Each finger of a gripper is bolted to its jaw with two M12 screws. The screws only clamp; a separate locating piece round each one has to put a changed finger back in the same place.

- Jaw: seat 16 H7, 4.3 deep, round the M12 thread.
- Finger: seat 16 H7, 4.5 deep, facing it. Both seats have 0.5 lead-ins.
- The faces of jaw and finger must meet fully.
- The M12 screw passes through the middle.
- Grip: 1,805 N along the jaw, shared by two of these pieces if the screws' friction fails.
- It goes in and out by hand at finger changes, both ways round.
- Yearly need: 2,400.

Two facing seats and a screw through them lead to a plain ring. It is turned from 42CrMo4 bar, hardened so that finger changes do not burr it, and ground outside, because its diameter does the locating.

At 15.98 mm it slips into a 16 H7 seat by hand with little play. The seats are 8.8 deep together; the ring is 8.6 long, so 0.2 stays free and the faces of jaw and finger take the clamping. A 12.2 bore clears the screw and leaves a wall of 1.9 mm.

Half the grip, about 900 N, bears on some 3.3 mm of depth inside the chamfers: 900 / (16 × 3.3) = 17 MPa, which is light for steel. Both outer edges have the same 0.5 chamfer, so the ring fits either way round.

The part in build123d (millimetres):

```python
"""Centring sleeve."""

from build123d import *

LEAD_IN = 0.5
SLEEVE_D, SLEEVE_BORE, SLEEVE_LENGTH, SLEEVE_PLAY = 16, 12.2, 8.6, 0.02  # centring sleeve 16, in H7 seats
UP = (0, 0, 1)
STANDING, HANGING = (Align.CENTER, Align.CENTER, Align.MIN), (Align.CENTER, Align.CENTER, Align.MAX)


def holes(spots, face, d, depth, lead_in=0.0):
    """Round holes at spots, into a face that looks the given way."""
    with Locations(*[Plane(spot, z_dir=face) for spot in spots]):
        Cylinder(d / 2, depth, align=HANGING, mode=Mode.SUBTRACT)
        if lead_in:
            Cone(d / 2, d / 2 + lead_in, lead_in, align=HANGING, mode=Mode.SUBTRACT)


with BuildPart() as sleeve:
    Cylinder((SLEEVE_D - SLEEVE_PLAY) / 2, SLEEVE_LENGTH, align=STANDING)
    chamfer(sleeve.edges().filter_by(GeomType.CIRCLE), LEAD_IN)
    holes([(0, 0, SLEEVE_LENGTH)], UP, SLEEVE_BORE, SLEEVE_LENGTH)

result = sleeve.part
```
